The moving table of a linear axis, 400 a year. It carries 10 kg and a 28 N m roll moment, and is driven from one side with 790 N in either direction.

Datum: x from the rail's middle, y from the table's middle, z from the screw's axis.
- Two guide blocks: 34 mm wide, tops at z = 45.5, centres at y = ±33, M4 threads 6 deep on 26 × 26. Their left sides are the reference.
- Driver: top face z = 21.5, x = 23 to 39.5, with a lug 11.97 × 54 mm (corners R2) at x = 31.5 up to z = 38, and an M4 thread in its top at x = 33.5. Thrust acts on the lug's ends, with 21 N m of yaw and, since it comes from the screw's axis, 26 N m of pitch.
- Tools: M6 at y = ±33 and 5 mm pins at y = ±20, on x = 0; slot nuts in rows at x = ±16.
- A switch flag goes on the left.

No play is allowed at the lug.

Table, skirt and wing have one constant section, so they are extruded in 6063-T6 and sawn to 106 mm. Then the faces that matter are milled: block seat, left reference wall, table and ends.

The table is 10.5 mm thick. Eight M4 button screws sit in counterbores 8 mm deep; their heads end 0.4 mm under the slots' floor, so slot nuts slide past. The channel is 34.5 mm wide, and the blocks are pushed against its left wall.

The wing has a pocket 12 mm wide, only 0.03 more than the lug, whose long walls take the yaw. It is 62 mm long, which leaves room for its 4.5 mm corners. An M4 screw draws the lug against the roof and holds the pitch: 26 N m over half the lug's length, 27 mm, pulls with about 1 kN, and at 2.5 N m the screw clamps with about 3 kN. An M10 set screw in each end, with 21 mm of thread, takes up the thrust. At 3 N m it presses with about 1.5 kN, more than the 790 N; tighter would bow the table.

Two M3 holes on the left hold the flag.

The model, in CadQuery:

```python
"""Carriage."""

import math
import cadquery as cq

PITCH = {3: 0.5, 4: 0.7, 6: 1.0, 10: 1.5, 20: 1.0}
CLEARANCE = {3: 3.4, 4: 4.5}
COUNTERBORE = {3: 6, 4: 8}
TAP_RUN_OUT = 3  # pitches of core hole under a blind thread
DRILL_ANGLE = 140
LEAD_IN = 0.3  # chamfer of tapped and reamed mouths
EDGE = 0.5  # chamfer of bores, spigots and edges that show
SIZE = 45
HALF = SIZE / 2
SEAT_DEPTH = 1
SEAT_Z = HALF - SEAT_DEPTH
GUIDE_W = 34
GUIDE_H = 24
GUIDE_HOLES = 26
GUIDE_AT = 33
GUIDE_TOP = SEAT_Z + GUIDE_H
CARRIAGE_L = 106
TABLE_TOP, TABLE_LEFT, TABLE_RIGHT = 56, -26, 24
SKIRT_Z, WING_Z, WING_IN, WING_OUT = 34, 22, 23, 40
SHOULDER_Z = TABLE_TOP - (WING_OUT - TABLE_RIGHT)
CHANNEL_LEFT, CHANNEL_RIGHT = -GUIDE_W / 2, GUIDE_W / 2 + 0.5  # the left wall is milled, and lies on the blocks' reference sides
RELIEF_R = 0.6
TABLE_SLOT_AT = 16
TABLE_SLOT = [(2.7, 0), (2.7, -1.2), (4.7, -2.4), (4.7, -3.3), (2.8, -5.4)]
TABLE_SCREWS = [(i * GUIDE_HOLES / 2, j * GUIDE_AT + k * GUIDE_HOLES / 2) for i in (-1, 1) for j in (-1, 1) for k in (-1, 1)]
TABLE_BORE_D, TABLE_FLOOR = 8.4, 2.5  # the heads stay under the floor of the slots
TABLE_THREAD_AT, TABLE_DOWEL_AT, TABLE_DOWEL_D = 33, 20, 5
FLAG_AT, FLAG_Z, FLAG_THREAD_DEPTH = 5, 44.5, 5  # two M3 for the buyer's switch flag
THRUST_X = 31
THRUST_Z = 32.5
THRUST_DEPTH = 28
THRUST_LEAD_IN = 0.7
HANGER_X = 33.5
HANGER_FLOOR = 2.5
POCKET_X, POCKET_W, POCKET_L, POCKET_R, POCKET_TOP = 31.5, 12, 62, 4.5, 38


def point_length(d):
    return d / 2 / math.tan(math.radians(DRILL_ANGLE / 2))


def core_depth(d, depth):
    return depth + TAP_RUN_OUT * PITCH[d]


def tapped_hole(d, depth, mouth):
    """A blind thread with its lead-in, and the core hole under it, running along +x from its mouth."""
    r, core, floor = d / 2, (d - PITCH[d]) / 2, core_depth(d, depth)
    return (
        cq.Workplane("XY", origin=mouth)
        .polyline([(0, 0), (0, r + LEAD_IN), (LEAD_IN, r), (depth, r), (depth, core), (floor, core), (floor + point_length(2 * core), 0)])
        .close()
        .revolve(360, (0, 0, 0), (1, 0, 0))
    )


def both_sides(half):
    """An outline that is symmetric about x = 0, from its right half."""
    return [*half, *((-x, z) for x, z in reversed(half))]


left, right = CHANNEL_LEFT, CHANNEL_RIGHT
carriage = (
    cq.Workplane("XZ")
    .polyline([
        (TABLE_LEFT + 1, TABLE_TOP), (TABLE_LEFT, TABLE_TOP - 2), (TABLE_LEFT, SKIRT_Z + 1.5), (TABLE_LEFT + 1.5, SKIRT_Z),
        (left - EDGE, SKIRT_Z), (left, SKIRT_Z + EDGE), (left, GUIDE_TOP), (right, GUIDE_TOP), (right, SKIRT_Z + EDGE), (right + EDGE, SKIRT_Z),
        (WING_IN - 1, SKIRT_Z), (WING_IN, SKIRT_Z - 1), (WING_IN, WING_Z), (WING_OUT, WING_Z), (WING_OUT, SHOULDER_Z), (TABLE_RIGHT, TABLE_TOP),
    ])
    .close()
    .extrude(CARRIAGE_L / 2, both=True)
)

# reliefs for the blocks' edges
reliefs = (
    cq.Workplane("XZ")
    .pushPoints([(left + RELIEF_R, GUIDE_TOP), (right - RELIEF_R, GUIDE_TOP)])
    .circle(RELIEF_R)
    .extrude(CARRIAGE_L / 2, both=True)
)
slot = (
    cq.Workplane("XZ", origin=(TABLE_SLOT_AT, 0, TABLE_TOP))
    .polyline(both_sides(TABLE_SLOT[::-1]))
    .close()
    .extrude(CARRIAGE_L / 2, both=True)
)
carriage = carriage.cut(reliefs).cut(slot).cut(slot.mirror("YZ"))

# takes the driver's lug
pocket = (
    cq.Workplane("XY", origin=(POCKET_X, 0, WING_Z))
    .box(POCKET_W, POCKET_L, POCKET_TOP - WING_Z, centered=(True, True, False))
    .edges("|Z")
    .fillet(POCKET_R)
)
carriage = (
    carriage.cut(pocket)
    .faces("<Z")
    .edges(cq.selectors.BoxSelector(
        (WING_IN + 1, -POCKET_L / 2 - 1, WING_Z - 1),
        (WING_OUT - 1, POCKET_L / 2 + 1, WING_Z + 1),
    ))
    .chamfer(EDGE)
)

carriage = (
    carriage.copyWorkplane(cq.Workplane("XY", origin=(0, 0, TABLE_TOP)))
    .pushPoints(TABLE_SCREWS)
    .cskHole(TABLE_BORE_D, TABLE_BORE_D + 2 * EDGE, 90, depth=TABLE_TOP - GUIDE_TOP - TABLE_FLOOR)
    .pushPoints(TABLE_SCREWS)
    .hole(CLEARANCE[4])
    .pushPoints([(0, -TABLE_THREAD_AT), (0, TABLE_THREAD_AT)])
    .cskHole(6, 6 + 2 * EDGE, 90)
    .pushPoints([(0, -TABLE_DOWEL_AT), (0, TABLE_DOWEL_AT)])
    .cskHole(TABLE_DOWEL_D, TABLE_DOWEL_D + 2 * LEAD_IN, 90)
    .pushPoints([(HANGER_X, 0)])
    .cboreHole(CLEARANCE[4], COUNTERBORE[4], TABLE_TOP - POCKET_TOP - HANGER_FLOOR)
)

for end in ("<Y", ">Y"):
    carriage = (
        carriage.faces(end)
        .workplane(origin=(THRUST_X, 0, THRUST_Z))
        .cskHole(10, 10 + 2 * THRUST_LEAD_IN, 90, depth=THRUST_DEPTH)
    )

for k in (-1, 1):
    carriage = carriage.cut(tapped_hole(3, FLAG_THREAD_DEPTH, (TABLE_LEFT, k * FLAG_AT, FLAG_Z)))

result = carriage
```
